- Job: foot of a robot arm. It carries the first joint and the supply connector.
- Datum: plinth face z = 0, on the joint's vertical axis; angles from the connector.
- Plinth: four M6 threads on Ø110 at 45°, 135° and so on; two Ø5 pins on Ø118 at 0° and 180°. Stay within Ø150.
- Joint flange: Ø84, 5.5 thick, top face at z = 79. Twelve M3 screws on Ø75, first at 15°, reaching 5.5 into the base; two Ø4 dowels on Ø75 at ±87°; O-ring 64 × 1 under it. The joint's barrel above is Ø90, with a zero mark at 45°.
- Connector: M16 × 1.5 thread, 10 long, level at z = 52, tightened with a 19 mm socket. Ten wires lead from it up the axis.
- Closing plate under the connector's room: Ø88 × 2, upper face at z = 35, four M3 screws on Ø80, O-ring 72 × 1.
- Load: 107 N m of tilt and 107 N m of twist, at peak.
- IP54 above the plate; 1,000 a year.

The base must spread a 90 mm joint onto a 110 mm bolt circle and keep a dry room for the wires. A cone from Ø128 to Ø90 does both. It is gravity die cast in A356, upside down, with the hollow drafted toward the floor so that the die opens there.

The bolts stand in four V-shaped pockets with seats at z = 20, open to a wrench from above. Metal is left inside the hollow behind each pocket. Tilt of 107 N m about the rim pulls at most about 0.6 kN on a bolt.

The top is bored for the flange. The hollow narrows to Ø68 there, so the M3 threads run down into the wall and stay blind, and water can't pass the O-ring through them. A Ø28 spot face gives the connector a flat seat and the socket room. A ledge at z = 35 takes the closing plate and its ring. The rim also has a notch, 11 wide and 13 high.

The model, in build123d:

```python
"""Base."""

import functools
import math
from collections import namedtuple
from dataclasses import dataclass
from build123d import *

SHOULDER_HEIGHT = 140
LEAD, EDGE = 0.5, 0.3  # lead-in chamfers
NIP = 0.3  # stays open where screws clamp a bearing ring, whose width may be 0.12 under
FACE_CORD, FACE_GLAND, FACE_GROOVE = 1, 0.8, 1.4  # O-rings: cord, and depth and width of their room
PITCH = {2.5: 0.45, 3: 0.5, 4: 0.7, 5: 0.8, 6: 1.0}
CLEAR = {2.5: 2.7, 3: 3.4, 4: 4.5, 5: 5.5, 6: 6.6}
TAP_RUNOUT = 2  # drilled beyond a blind thread
DRILL_POINT = 140
LOCATOR_TIGHT = 3.97
LOCATOR_L = 10
MARK_D, MARK_L, MARK_OUT = 1, 3, 0.1  # zero marks: flutes beside the seams
PILOT_DEPTH, LINK_WALL, LINK_GROOVE = 5.5, 12, 1.5  # the face that takes an output flange or a coupling
LINK_THREAD = 6.5
LINK_RUNOUT = 1.5
HUB_LIP = 3
ROLLER_Z, ROLLER_W = 5.5, 10  # crossed roller bearing
RETAINER_THREAD = 7
CUP_Z = ROLLER_Z + ROLLER_W + HUB_LIP + 1
CUP_PILOT = 3
COVER_T = 5
TUBE_D = 11
TUBE_END = 10
TUBE_SEAL_W = 3
WAVE_H = 1.4
ENCODER_ROOM = 7
ENCODER_GAP = 0.4
READ_HEAD = (5, 5, 1)
BOARD_T = 1.6
BOARD_DEPTH = 9.5
PLATE_LEG = 3
BASE_D, BASE_RIM, BASE_NECK, BASE_BLEND = 128, 17.5, 66, 12
POCKET_Z, POCKET_R, POCKET_FLARE = 20, 6.5, 50  # the pockets take an ISO 7089 M6 washer
BASE_MARK = 45  # direction of the zero mark
BOLT_PCD, BASE_PIN, BASE_PIN_DEPTH = 110, 5, 8  # four M6 bolts and two locating pins
BASE_PIN_PCD, BASE_ROOM, BASE_LEDGE, BASE_THROAT, CORE_HOLE = 118, 108, 35, 70, 39
CABLE_NOTCH = (11, 13)  # width and height, in the rim at 270° from the connector
INLET_Z = 52
INLET_FACE = 45
INLET_SPOT = 28
INLET_PLATE_D = 88
INLET_SEAT = 88.6
INLET_PCD = 80
INLET_D = 16
INLET_RING = 72
Link = namedtuple("Link", "count turn dowel")  # screws into the next link: how many, and the direction of the first; and that of the two dowels, to each side
Hub = namedtuple("Hub", "thread count pcd turn")  # screws from the hub into the output flange
Arm = namedtuple("Arm", "screws pin")  # of an arm tube: the direction of its two opposite rows of screws, and that of the cross pin
Gear = namedtuple("Gear", "size ratio pitch_d depth rated peak")
Spline = namedtuple("Spline", "d width pcd count screw")
Boss = namedtuple("Boss", "d bore thick pcd count thread screw dowels")  # of the flexspline
Cam = namedtuple("Cam", "bore groove")  # of the wave generator and its circlip
Bearing = namedtuple("Bearing", "bore d width")
Motor = namedtuple("Motor", "d stack winding rim gap_d bore lead rated peak")
FRONT_BEARING, REAR_BEARING, TUBE_BEARING = Bearing(17, 26, 5), Bearing(20, 27, 4), Bearing(TUBE_END, 15, 4)  # 6803, 6704, 6700


@dataclass(eq=False)
class Size:
    """One size of joint module, with the diameters and heights that follow from its units."""
    name: str
    dia: float
    length: float  # seam to the cap's seat
    branch_z: float
    branch_x: float  # barrel axis to the branch's face
    cap_turn: float
    mark_turn: float
    wall: float  # of the housing, where it is cored
    metal: str  # of the output hub
    link: Link
    hub: Hub
    arm: Arm
    seal_d: float
    gear: Gear
    spline: Spline
    boss: Boss
    cam: Cam
    motor: Motor
    carrier_land: float  # the length over which the motor carrier lies in the housing, on heat paste
    carrier_screw: float
    post: float  # standoffs under the board

    def __post_init__(self):
        self.bore, self.lid_seat, self.lid_d, self.cap_pcd = self.dia - 14, self.dia - 11.5, self.dia - 19, self.dia - 7
        self.retainer_d, self.retainer_pcd = self.dia - 4, self.dia - 12
        self.roller_d, self.roller_bore, self.land_d = self.dia - 20, self.dia - 45, self.dia - 40
        self.pilot_d, self.link_pcd, self.link_bore, self.link_ring = self.dia - 6, self.dia - 15, self.dia - 22, self.dia - 26
        self.retainer_ring, self.dowel_pcd = self.roller_d + 1, self.roller_bore - 8
        self.cover_d, self.carrier_pcd = self.bore - 1, self.bore - 8
        self.hub_top = CUP_Z + (CUP_PILOT if self.boss.bore > TUBE_D else 0)
        self.spline_z = CUP_Z + self.gear.depth
        self.cover_z = self.spline_z + self.spline.width
        self.cam_top = self.cover_z - 0.3
        self.carrier_z = self.cover_z + COVER_T
        self.land_top = self.carrier_z + self.carrier_land
        self.front_z = self.cover_z + 1.5
        self.front_top = self.front_z + FRONT_BEARING.width
        self.stack_z = self.carrier_z + 1 + self.motor.winding
        self.stack_top = self.stack_z + self.motor.stack
        self.winding_d = self.motor.d - 2 * self.motor.rim
        self.board_z = self.length - BOARD_DEPTH
        self.brake_z = self.board_z - self.post
        self.rear_z = self.brake_z - WAVE_H - REAR_BEARING.width
        self.carrier_seat = self.cover_z + 0.5 + self.carrier_screw
        self.motor_ring_z = self.board_z - ENCODER_ROOM + 0.5
        self.tail_z = self.motor_ring_z + 2
        self.tube_bearing_z = self.tail_z - TUBE_BEARING.width
        self.tube_seal_z = self.tube_bearing_z - TUBE_SEAL_W - NIP
        self.track_z = self.board_z - READ_HEAD[2] - ENCODER_GAP
        self.output_ring_z = self.track_z - 2.5
        self.plate_z = self.board_z + BOARD_T + PLATE_LEG


LARGE = Size("Large", dia=90, length=112, branch_z=61, branch_x=52, cap_turn=32, mark_turn=0,
             wall=5, metal="alloy steel 42CrMo4", seal_d=58,
             link=Link(count=12, turn=15, dowel=87), hub=Hub(thread=4, count=8, pcd=35, turn=22.5), arm=Arm(screws=45, pin=120),
             gear=Gear(size=20, ratio=120, pitch_d=50.8, depth=21.3, rated=52, peak=107), spline=Spline(d=70, width=7.5, pcd=62, count=16, screw=16),
             boss=Boss(d=32, bore=16, thick=4.3, pcd=24, count=8, thread=5, screw=14, dowels=0), cam=Cam(bore=16, groove=15.2),
             motor=Motor(d=60, stack=15, winding=4, rim=1.8, gap_d=43, bore=33, lead=1.3, rated=0.75, peak=1.5), carrier_land=20, carrier_screw=20, post=19)
BASE_H = SHOULDER_HEIGHT - LARGE.branch_z
ABOVE, BELOW = (Align.CENTER, Align.CENTER, Align.MIN), (Align.CENTER, Align.CENTER, Align.MAX)


def sin(degrees):
    return math.sin(math.radians(degrees))


def cos(degrees):
    return math.cos(math.radians(degrees))


def up(z):
    return Pos(0, 0, z)


def circle(pcd, count, z=0, turn=0):
    """Places on a bolt circle."""
    return [Rot(0, 0, turn + 360 * k / count) * Pos(pcd / 2, 0, z) for k in range(count)]


def turned_over(places):
    return [place * Rot(180, 0, 0) for place in places]


def radial(turn, radius, z):
    """A place on a round wall, with z pointing outward."""
    return Rot(0, 0, turn) * Pos(radius, 0, z) * Rot(0, 90, 0)


def half_section(*corners):
    """The half section of a round piece, from corners (diameter, z) or (diameter, z, chamfer)."""
    spots = [Vector(c[0] / 2, c[1]) for c in corners]
    points = []
    for k, (corner, spot) in enumerate(zip(corners, spots)):
        beside = (spots[k - 1], spots[(k + 1) % len(spots)])
        points += [spot + (other - spot).normalized() * corner[2] for other in beside] if len(corner) > 2 else [spot]
    with BuildSketch(Plane.XZ) as section:
        with BuildLine():
            Polyline(*points, close=True)
        make_face()
    return section.sketch


def ring_section(bore, outside, z0, z1, *edge):
    return half_section((bore, z0, *edge), (outside, z0, *edge), (outside, z1, *edge), (bore, z1, *edge))


@functools.cache
def blind_hole(d, depth, drill, runout=TAP_RUNOUT):
    """The room of a tapped or reamed hole below z = 0, with the drill's run-out and point."""
    floor = -depth - runout
    with BuildPart() as hole:
        revolve(half_section((0, 0), (d, 0), (d, -depth), (drill, -depth), (drill, floor),
                             (0, floor - drill / 2 / math.tan(math.radians(DRILL_POINT / 2)))), Axis.Z)
    return hole.part


def tapped(d, depth, runout=TAP_RUNOUT):
    return blind_hole(d, depth, d - PITCH[d], runout)


def reamed(d, depth):
    return blind_hole(d, depth, round(d - 0.2, 1), 1)


def link_screws(s, z=0):
    return circle(s.link_pcd, s.link.count, z, s.link.turn)


def link_dowels(s, z=-PILOT_DEPTH):
    """They carry the torque both ways. As they aren't opposite, the link fits in one position only."""
    return [Rot(0, 0, side * s.link.dowel) * Pos(s.link_pcd / 2, 0, z) for side in (1, -1)]


def zero_mark(s, turn, z=0):
    return Rot(0, 0, turn) * Pos(s.dia / 2 + MARK_OUT, 0, z)


@functools.cache
def link_face(s, hole, depth, *marks):
    """What is cut below z = 0 to take an output flange: pilot, O-ring groove, screw circle, dowel holes, middle hole and zero marks."""
    groove = s.link_ring + FACE_CORD
    with BuildPart() as cut:
        revolve(half_section((0, 0), (s.pilot_d + 2 * LEAD, 0), (s.pilot_d, -LEAD), (s.pilot_d, -PILOT_DEPTH), (0, -PILOT_DEPTH)), Axis.Z)
        revolve(ring_section(groove - LINK_GROOVE, groove + LINK_GROOVE, -PILOT_DEPTH - FACE_GLAND, -PILOT_DEPTH), Axis.Z)
        Cylinder(hole / 2, depth, align=BELOW)
        with Locations(link_screws(s, -PILOT_DEPTH)):
            add(tapped(3, LINK_THREAD, LINK_RUNOUT))
        with Locations(link_dowels(s)):
            add(reamed(LOCATOR_TIGHT, LOCATOR_L / 2))
        for mark in marks:
            with Locations(zero_mark(s, mark)):
                Cylinder(MARK_D / 2, MARK_L, align=BELOW)
    return cut.part


def base_section():
    with BuildSketch(Plane.XZ) as section:
        with BuildLine():
            Polyline((0, 0), (BASE_D / 2 - LEAD, 0), (BASE_D / 2, LEAD), (BASE_D / 2, BASE_RIM), (LARGE.dia / 2, BASE_NECK),
                     (LARGE.dia / 2, BASE_H - EDGE), (LARGE.dia / 2 - EDGE, BASE_H), (0, BASE_H), close=True)
        make_face()
        fillet([v for v in section.vertices() if BASE_RIM - 1 < v.Y < BASE_NECK + 1], BASE_BLEND)
    return section.sketch


def base_bolts(z=0):
    return circle(BOLT_PCD, 4, z, 45)


def base_pins():
    return turned_over(circle(BASE_PIN_PCD, 2))


def inlet_screws(z=0):
    return turned_over(circle(INLET_PCD, 4, z, 45))


INLET = radial(0, INLET_FACE, INLET_Z)


def base_room():
    """The cast hollow, drafted, with a rib behind each pocket"""
    ledge, top = BASE_LEDGE - 1.5, BASE_H - LINK_WALL
    with BuildPart() as room:
        revolve(half_section((0, -10), (BASE_ROOM + 1, -10), (BASE_ROOM - 2, POCKET_Z + 4), (INLET_PLATE_D + 4, ledge), (BASE_THROAT, ledge),
                             (BASE_THROAT - 2, top), (0, top)), Axis.Z)
        fillet(room.edges().filter_by(GeomType.CIRCLE).sort_by(Axis.Z)[-1], 4)
        with Locations(circle(BOLT_PCD + 8, 4, -10, 45)):
            Cone(17, 20, BASE_LEDGE + 12, align=ABOVE, mode=Mode.SUBTRACT)
        under_ledge = room.faces().filter_by(Plane.XY).sort_by(Axis.Z)[1].outer_wire().edges()
        fillet([*under_ledge, *[e for e in room.edges() if e.geom_type not in (GeomType.LINE, GeomType.CIRCLE)]], 2)
    return room.part


def pocket_outline():
    """A bolt pocket about its bolt: a V with a round back."""
    tip = -POCKET_R / sin(POCKET_FLARE)
    with BuildSketch() as pocket:
        Polygon((tip, 0), *[(tip + 32 * cos(POCKET_FLARE), side * 32 * sin(POCKET_FLARE)) for side in (-1, 1)], align=None)
        fillet(pocket.vertices().sort_by(Axis.X)[0], POCKET_R)
    return pocket.sketch


with BuildPart() as part:
    revolve(base_section(), Axis.Z)
    add(base_room(), mode=Mode.SUBTRACT)
    Cylinder(INLET_SEAT / 2, BASE_LEDGE, align=ABOVE, mode=Mode.SUBTRACT)
    Cylinder(INLET_RING / 2 + FACE_GROOVE, BASE_LEDGE + FACE_GLAND, align=ABOVE, mode=Mode.SUBTRACT)
    for place in base_bolts(POCKET_Z):
        extrude(place * pocket_outline(), amount=BASE_H, mode=Mode.SUBTRACT)
    with Locations(base_bolts()):
        Hole(CLEAR[6] / 2)
    with Locations(base_pins()):
        add(reamed(BASE_PIN, BASE_PIN_DEPTH), mode=Mode.SUBTRACT)
    with BuildSketch(Plane.XZ):
        SlotOverall(2 * CABLE_NOTCH[1], CABLE_NOTCH[0], rotation=90)
    extrude(amount=BASE_D, mode=Mode.SUBTRACT)
    with Locations(INLET):
        Cylinder(INLET_SPOT / 2, BASE_D / 2, align=ABOVE, mode=Mode.SUBTRACT)
        Cylinder(INLET_D / 2, INLET_FACE / 2, align=BELOW, mode=Mode.SUBTRACT)
    with Locations(inlet_screws(BASE_LEDGE)):
        add(tapped(3, RETAINER_THREAD), mode=Mode.SUBTRACT)
    with Locations(up(BASE_H)):
        add(link_face(LARGE, CORE_HOLE, LINK_WALL + LEAD, BASE_MARK), mode=Mode.SUBTRACT)

result = part.part
```
